Under the motor cup of a robotic mower, a plastic blade guard clamps a bellows' rubber lip against the cup, and that joint must stay tight through years of wet grass. The lip is squeezed from 2 to 1.6 mm between radii 30 and 37, which takes roughly 1 kN, but the guard is only 2.4 mm thick there and would sag, so a backing is needed. Taking the cup's underside as datum, the guard's seat for it lies 4 mm below, in a 77.6 mm recess; four M4 motor screws pass through on a 44 mm circle, a fixed 29 mm boss stands in the middle, and parts turning at radius 20 to 28 begin 11 mm down. Yearly need: 20,000.

Steel does what the thin plastic cannot: it holds its shape under a steady load. The plate is a flat ring of galvanised DX51D, 2.66 mm thick, pierced and blanked in one stroke of a compound die, then tumbled to break its edges.

Its 77 mm diameter fits the recess and covers the whole squeezed ring out to radius 37. The 30 mm bore clears the boss. Four 4.5 mm holes let the motor's own screws clamp cup, lip, guard and plate together, so it needs no fasteners of its own.

With 1 kN acting about 11.5 mm outside the screw circle, the bending stress is near 80 N/mm², well below yield. Plate and 2.2 mm screw heads end 8.9 mm below the datum, which leaves 2.1 mm to the turning parts.

CAD program (CadQuery, mm):

```python
"""Guard plate. It reaches out under the bellows' lower lip, and keeps the guard pressed to it.

z runs up from the plate's lower face, which lies 6.66 below the cup's underside.
"""

import cadquery as cq

PLATE_T = 2.66
CUTTER_PCD = 44
GUARD_PLATE = (30, 77)

result = (
    cq.Workplane("XY")
    .circle(GUARD_PLATE[1] / 2)
    .circle(GUARD_PLATE[0] / 2)
    .polarArray(CUTTER_PCD / 2, 45, 360, 4)
    .circle(4.5 / 2)
    .extrude(PLATE_T)
)
```
